To stop condensation in closed sample vessels, an instrument lid presses this part on their caps at up to 115 °C. The vessels stand in a 99 x 63 mm field of 96, often in a plate with a standard footprint of 127.76 x 85.48 mm, and all must be met evenly with 150 N in total. The force comes from four springs, 9 mm in outside diameter, round 6 mm studs that stand on the part's back at (±30, ±19) from its centre. A 72 W foil heater of 114 x 78 mm is stuck to the same face. The part moves up and down between guide nibs that leave 132.8 x 93.8 mm, and at its lowest enters a channel of 135 x 97 mm round the samples. 1,500 a year.

Even heat and even pressure both ask for a thick, flat, conductive plate. I mill it from 6061 aluminium, to which aluminium studs can be welded.

It is a tray open toward the samples, 132 x 93 mm outside, 0.4 mm clear of the nibs on each side. The 4 mm floor spreads heat and force. A rim 1.5 mm thick and 9.2 mm deep stiffens it and surrounds the caps. The inside corner at the floor is only 0.5 mm in radius, so the flat face measures 128 x 89 mm and covers the standard footprint.

On the back, four seats 11 mm wide and 2 mm deep take the feet of studs and springs. They leave 2.5 mm round each stud, so a jig must place the studs for welding; the studs then centre the springs. A 1 mm chamfer round the upper edge leads the tray between its nibs.

The tray weighs about 146 g and holds 131 J/K. From 25 to 110 °C, 72 W needs 131 x 85 / 72 = 155 s before losses, so a thicker floor would only lengthen the wait.

The model, in FreeCAD:

```python
"""Heated plate."""

import FreeCAD as App
import Part
from FreeCAD import Vector


def both(*spots): return [(s * x, y) for x, y in spots for s in (1, -1)]


BREAK = 0.2
MID = 42
TRAY, TRAY_WALL, TRAY_T, TRAY_RIM, TRAY_TOP = (132, 93, 5), 1.5, 4, 193, 206.2  # its flat covers the ANSI/SLAS footprint, 127.76 x 85.48
TRAY_FILLET = 0.5
STUDS = [(x, MID + y) for x, y in both((30, -19), (30, 19))]
STUD_Z = TRAY_TOP - 2
STUD_SEAT = 11


def slab(w, l, r, z0, z1):
    """A rounded block, w x l, from z0 to z1."""
    block = Part.makeBox(w, l, z1 - z0, Vector(-w / 2, -l / 2, z0))
    uprights = [e for e in block.Edges if abs(e.Vertexes[0].Z - e.Vertexes[1].Z) > 1e-6]
    return block.makeFillet(r, uprights)


def edges_at(shape, z):
    """The edges centred at height z."""
    return [e for e in shape.Edges if abs(e.CenterOfMass.z - z) < 1e-4]


(w, l, r), depth = TRAY, TRAY_TOP - TRAY_RIM
hollow = slab(w - 2 * TRAY_WALL, l - 2 * TRAY_WALL, r - TRAY_WALL, -depth, -TRAY_T)
hollow = hollow.makeFillet(TRAY_FILLET, edges_at(hollow, -TRAY_T))

plate = slab(w, l, r, -depth, 0)
plate = plate.makeChamfer(1, edges_at(plate, 0))  # leads it between the panel's nibs
plate = plate.cut(hollow)
plate = plate.makeChamfer(BREAK, edges_at(plate, -depth))
seats = [Part.makeCylinder(STUD_SEAT / 2, TRAY_TOP - STUD_Z, Vector(x, y - MID, 0), Vector(0, 0, -1))
         for x, y in STUDS]  # seats of studs and springs
plate = plate.cut(seats)

result = plate
Part.show(result)
```
